Requirements for the innermost rib of a drone's plug-in tail panel, 62 mm out from the aircraft's centre line (y aft from the nose tip, z from the panel's middle plane):

- It passes the panel's load to a 10 mm aluminium tube at y 1551, z 0. The worst air load on the panel is 40 N, about 285 mm out. Because the next rib is only 29 mm away, it can press this rib on the tube with up to 270 N.
- A 6 mm pin at y 1618, z 0 keeps the panel from twisting.
- A servo lead 4 mm thick passes at y 1585, and its connector has to be drawn through with it.
- Skins of 0.8 mm ASA enclose the rib. The leading edge is at about y 1455 and the trailing edge at about y 1720. The room is about 21.8 mm high at its thickest and symmetric. A glass tape 22 mm wide joins the skins inside the leading edge, 11 mm on each; it starts 1.5 mm outboard of the rib.

The rib serves the left and the right panel. 200 are needed a year.

The rib spreads the tube's load into two thin skins, so it needs a long glued edge more than strength. On the tube's hole 270 N make 270/(10 x 3) = 9 MPa. 3 mm birch plywood takes that, and its edges give the skins a bond 3 mm wide.

Laser cutting places both rod holes in one setting. Their spacing matters, because the panel has to plug in. They are 10.2 and 6.2 mm, which leaves 0.1 mm of glue all round.

Between them a rounded slot of 36 x 8 mm passes the lead and its connector. About 11 mm of wood remain between it and the tube's hole, and 12 mm on the pin's side.

The rib begins 13 mm behind the leading edge. The tape reaches at most 11 mm back, so it clears the rib even where it is laid too far inboard. It ends at y 1695, where the section has become thin. The outline stays a glue line inside the skins and is symmetric about the middle plane, so one part fits both panels.

CAD program (OpenSCAD, mm):

```openscad
// Tail rib A. The finished rib lies flat: its x is the y of the requirements, its y is their z, and its own z counts from the middle of its thickness.

$fn = 96;

PLY = 3;
BOND = 0.2;
TAPE_W = 22;
// station, leading edge, trailing edge, size above, size below
TAIL = [
    [20, 1447, 1721, 11, 11],
    [200, 1480, 1718, 10.2, 10.2],
    [380, 1513, 1715, 8.2, 8.2],
    [470, 1530, 1713.5, 7, 7],
    [516, 1545, 1712.7, 6.1, 6.1],
    [546, 1576, 1712.2, 4.8, 4.8]
];
TAIL_RIB_A = 62;
TAIL_SPAR_D = 10;
TAIL_SPAR_Y = 1551;
TAIL_PIN_D = 6;
TAIL_PIN_Y = 1618;
TAIL_LEAD_Y = 1585;
TAIL_END_Y = 1695;
STEPS = 90;
eps = 0.01;

// A natural cubic spline through the rows: gives column c at any value of the first.
function step(k) = TAIL[k + 1][0] - TAIL[k][0];
function slope(c, k) = (TAIL[k + 1][c] - TAIL[k][c]) / step(k);
function bends(c, m, rounds = 60) =
    rounds == 0 ? m :
    bends(c, [for (k = [0 : len(TAIL) - 1])
        k == 0 || k == len(TAIL) - 1 ? 0 :
        (6 * (slope(c, k) - slope(c, k - 1)) - step(k - 1) * m[k - 1] - step(k) * m[k + 1])
            / (2 * (step(k - 1) + step(k)))
    ], rounds - 1);

BENDS = [for (c = [0 : 3]) c == 0 ? [] : bends(c, [for (r = TAIL) 0])];

function curve(c, x) =
    let (
        k = min(max(len([for (r = TAIL) if (r[0] <= x) r]) - 1, 0), len(TAIL) - 2),
        b = (x - TAIL[k][0]) / step(k),
        a = 1 - b,
        m = BENDS[c]
    )
    a * TAIL[k][c] + b * TAIL[k + 1][c]
        + ((a * a * a - a) * m[k] + (b * b * b - b) * m[k + 1]) * step(k) * step(k) / 6;

// Values from a to b that crowd at both ends, where a section turns fastest.
function crowded(a, b, steps) =
    [for (k = [0 : steps]) (a + b) / 2 - (b - a) / 2 * cos(180 * k / steps)];

function aerofoil(y, leading, trailing) =
    let (u = (y - leading) / (trailing - leading))
    6.6 * u * (1 - u) * (abs(1 - u) + 0.02);

// The square of the skin's height; the section is symmetric.
function tail_form(x, y) =
    pow(curve(3, x), 2) * aerofoil(y, curve(1, x), curve(2, x));

// How far a point lies inside the skin.
function depth_under(x, y, z) =
    let (
        square = tail_form(x, y),
        dx = (tail_form(x + 0.01, y) - square) / 0.01,
        dy = (tail_form(x, y + 0.01) - square) / 0.01
    )
    (square - z * z) / norm([dx, dy, 2 * z, 1e-6]);

// Both faces of the plate stay a glue line clear of the skin.
function inside(u, v) =
    min(depth_under(TAIL_RIB_A - PLY / 2, u, v), depth_under(TAIL_RIB_A + PLY / 2, u, v)) - BOND;

// The last height on the way from near to far at which inside() is still positive.
function edge_between(u, near, far, rounds = 26) =
    rounds == 0 ? near :
    let (middle = (near + far) / 2)
    inside(u, middle) > 0
        ? edge_between(u, middle, far, rounds - 1)
        : edge_between(u, near, middle, rounds - 1);

module former(near, far) {
    top = [for (u = crowded(near, far, STEPS)) [u, edge_between(u, 0, 200)]];
    bottom = [for (k = [STEPS : -1 : 0]) [top[k][0], -top[k][1]]];
    polygon(concat(top, bottom));
}

// A rounded opening.
module window(x0, x1, y0, y1, radius) {
    translate([x0 + radius, y0 + radius])
        offset(r = radius)
            square([x1 - x0 - 2 * radius, y1 - y0 - 2 * radius]);
}

module hole(y, d) {
    translate([y, 0, 0])
        cylinder(d = d, h = PLY + 2 * eps, center = true);
}

difference() {
    linear_extrude(height = PLY, center = true)
        former(curve(1, TAIL_RIB_A) + TAPE_W / 2 + 2, TAIL_END_Y);

    hole(TAIL_SPAR_Y, TAIL_SPAR_D + BOND);
    linear_extrude(height = PLY + 2 * eps, center = true)
        window(TAIL_LEAD_Y - 18, TAIL_LEAD_Y + 18, -4, 4, 3.9);
    hole(TAIL_PIN_Y, TAIL_PIN_D + BOND);
}
```
